Fixed body of a ball screw actuator, 1,480 mm long, on a bed seat 150 mm wide; 800 a year. x runs from the drive end, y from the centre line, z from the bed.

- Bed: M8 cap screws at y ±67.5, x 25 to 1,375 every 150, and 1,425; 8 mm dowels at y -55, x 100 and 1,300.
- Two hardened track bars, 10 high and 6 deep, pressed in at z 33 with inner faces at y ±50.
- Carriage: 98 wide from z 22.5 to 43.5, 87 wide above, table underside at z 62.5. The nut's flange reaches down to z 11.
- End blocks: M6 at y ±55, z 12 and y ±51.5, z 48.5; 5 mm dowels at y ±67, z 12.
- A 116 mm steel strip lies on top at z 61.5, over 5 x 1.5 magnets at y ±49.
- Sensors on M3 nuts at z 56, anywhere along the side.
- M4 earth screw at y -75, x 88, z 7.
- Load 1,080 N with 250 N m, in dust.

Almost everything the neighbours ask for is constant along x, so I extrude the body in 6063-T6 and let the die form the bar seats, magnet grooves and sensor slot. At 800 a year the die pays. The slot runs full length, so a sensor can stand anywhere without drilling.

The channel is 100 mm wide round the carriage and narrows to 90 at the top: 1 mm and 1.5 mm clear a side. Its floor at z 9 leaves 2 mm under the nut. A relief 70 wide and 1 deep underneath makes the base stand on two 40 mm feet.

Notches 14 mm wide, with floors at z 29, sink the M8 heads below the shoulder at z 41. They stop 4.5 mm short of the bar seats, which keeps a wall behind the pressed-in bars. After sawing, the underside, bar seats and notches are milled to size, the holes drilled, all but those for the end blocks' dowels, and the body anodised against wear and dirt. Anodising insulates, so the earth thread and a 10 mm circle round it are masked and stay bare. The end dowel holes are drilled and reamed at assembly, through each end block's own holes, once the screw has set the block in line and it is bolted tight.

CAD program (CadQuery, mm):

```python
"""Base."""

import cadquery as cq

LEAD_IN = 0.5
REAM_STOCK = 0.2
REAM_SHORT = 0.6
TAP_DRILL = {3: 2.5, 4: 3.3, 6: 5, 8: 6.8, 10: 9}
PITCH = {3: 0.5, 4: 0.7, 6: 1, 8: 1.25, 10: 1}  # coarse threads, but M10 fine
THREAD = {3: 8, 4: 12, 6: 15, 8: 13}  # depth of blind threads
CLEAR = {3: 3.4, 4: 4.5, 6: 6.6, 8: 9}
BASE_L, BASE_W, SHOULDER_Z, SHOULDER_EDGE = 1480, 150, 41, 1
WALL_W, WALL_Z = 118, 61.5
RECESS_Z, WALL_GROOVE_Z, RECESS_DEPTH = (13.5, 29), (43.5, 51), 1
SLOT_Z, SLOT_MOUTH, SLOT_LIP, SLOT_H, SLOT_DEPTH = 56, 3.4, 1.7, 5.8, 4  # T-slot for ISO 4032 M3 nuts
OPENING_W, CHANNEL_W, FLOOR_W, FLOOR_Z, CHANNEL_Z, LIP_Z = 90, 100, 76, 9, (21, 44), 46
RELIEF_W, RELIEF_DEPTH = 70, 1  # underside
MAGNET_Y = 49
MAGNET_GROOVE = (5.4, 1.6)
NOTCH_W, NOTCH_Z, NOTCH_FIRST, NOTCH_PITCH, NOTCH_LAST_GAP, ROWS = 14, 29, 25, 150, 50, 135  # for M8 cap screws
NOTCH_X = [NOTCH_FIRST + k * NOTCH_PITCH for k in range(10)]
NOTCH_X.append(NOTCH_X[-1] + NOTCH_LAST_GAP)
BED_DOWELS, BED_DOWEL_D, BED_DOWEL_DEPTH = [(100, -55), (1300, -55)], 8, 8
END_SCREWS = [(s * y, z) for s in (1, -1) for y, z in ((55, 12), (51.5, 48.5))]
END_DOWELS = [(67, 12), (-67, 12)]
END_DOWEL_D = 5
END_DOWEL_DEPTH = 13
DOWEL_PRESS = 0.03
AXIS_Z = 33
RAIL_H = 10
RAIL_T = 6
EARTH_BASE = (88, 7)


def on_end(x, way):
    """The end face at x that looks along way; its sketch axes are y (reversed if way is -1) and z."""
    return cq.Workplane(cq.Plane(origin=(x, 0, 0), xDir=(0, way, 0), normal=(way, 0, 0)))


def mirrored(half):
    """A closed outline from its half at +y."""
    return [*half, *[(-y, z) for y, z in reversed(half)]]


def tapped(body, face, places, size):
    """Blind metric threads, drilled deeper than they are tapped."""
    depth = THREAD[size]
    return (
        body.copyWorkplane(face)
        .pushPoints(places)
        .cboreHole(TAP_DRILL[size], size, depth, depth + 2 * PITCH[size])
    )


def reamed(body, face, places, d, depth):
    """Blind H7 holes, drilled a little deeper than they are reamed."""
    return (
        body.copyWorkplane(face)
        .pushPoints(places)
        .cskHole(d, d + 2 * LEAD_IN, 90, depth)
        .pushPoints(places)
        .hole(d - REAM_STOCK, depth + REAM_SHORT)
    )


def base_section():
    """The extrusion's outline in y and z."""
    side, wall, lip, inner = BASE_W / 2, WALL_W / 2, WALL_W / 2 - SLOT_LIP, CHANNEL_W / 2
    seat_z, seat_y = (AXIS_Z - RAIL_H / 2, AXIS_Z + RAIL_H / 2), inner + RAIL_T
    magnet_y, magnet_z = (MAGNET_Y + MAGNET_GROOVE[0] / 2, MAGNET_Y - MAGNET_GROOVE[0] / 2), WALL_Z - MAGNET_GROOVE[1]
    return mirrored([
        (RELIEF_W / 2, RELIEF_DEPTH), (RELIEF_W / 2, 0), (side, 0),
        (side, RECESS_Z[0]), (side - RECESS_DEPTH, RECESS_Z[0]), (side - RECESS_DEPTH, RECESS_Z[1]), (side, RECESS_Z[1]),
        (side, SHOULDER_Z - SHOULDER_EDGE), (side - SHOULDER_EDGE, SHOULDER_Z), (wall, SHOULDER_Z),
        (wall, WALL_GROOVE_Z[0]), (wall - RECESS_DEPTH, WALL_GROOVE_Z[0]), (wall - RECESS_DEPTH, WALL_GROOVE_Z[1]), (wall, WALL_GROOVE_Z[1]),
        (wall, SLOT_Z - SLOT_MOUTH / 2), (lip, SLOT_Z - SLOT_MOUTH / 2), (lip, SLOT_Z - SLOT_H / 2), (lip - SLOT_DEPTH, SLOT_Z - SLOT_H / 2),
        (lip - SLOT_DEPTH, SLOT_Z + SLOT_H / 2), (lip, SLOT_Z + SLOT_H / 2), (lip, SLOT_Z + SLOT_MOUTH / 2), (wall, SLOT_Z + SLOT_MOUTH / 2),
        (wall, WALL_Z - LEAD_IN), (wall - LEAD_IN, WALL_Z),
        (magnet_y[0], WALL_Z), (magnet_y[0], magnet_z), (magnet_y[1], magnet_z), (magnet_y[1], WALL_Z),
        (OPENING_W / 2, WALL_Z), (OPENING_W / 2, LIP_Z), (inner, CHANNEL_Z[1]),
        (inner, seat_z[1] + LEAD_IN), (inner + LEAD_IN, seat_z[1]), (seat_y, seat_z[1]), (seat_y, seat_z[0]), (inner + LEAD_IN, seat_z[0]), (inner, seat_z[0] - LEAD_IN),
        (inner, CHANNEL_Z[0]), (FLOOR_W / 2, FLOOR_Z)])


bolts = [(x, s * ROWS / 2) for x in NOTCH_X for s in (1, -1)]
notches = [(x, y + NOTCH_W / 2 * y / abs(y)) for x, y in bolts]
underneath = cq.Workplane(cq.Plane(origin=(0, 0, 0), xDir=(1, 0, 0), normal=(0, 0, -1)))  # its sketch y is -y
side_face = cq.Workplane("XZ", origin=(0, -BASE_W / 2, 0))

base = cq.Workplane("YZ").polyline(base_section()).close().extrude(BASE_L)
base = (
    base.copyWorkplane(cq.Workplane("XY", origin=(0, 0, NOTCH_Z)))
    .pushPoints(notches)
    .slot2D(2 * NOTCH_W, NOTCH_W, 90)
    .cutBlind(SHOULDER_Z - NOTCH_Z)
    .pushPoints(bolts)
    .hole(CLEAR[8], NOTCH_Z)
)
base = reamed(base, underneath, [(x, -y) for x, y in BED_DOWELS], BED_DOWEL_D, BED_DOWEL_DEPTH)
base = tapped(base, side_face, [EARTH_BASE], 4)
for x, way in ((0, -1), (BASE_L, 1)):
    base = tapped(base, on_end(x, way), END_SCREWS, 6)
    base = base.pushPoints(END_DOWELS).hole(END_DOWEL_D - DOWEL_PRESS, END_DOWEL_DEPTH)

result = base
```
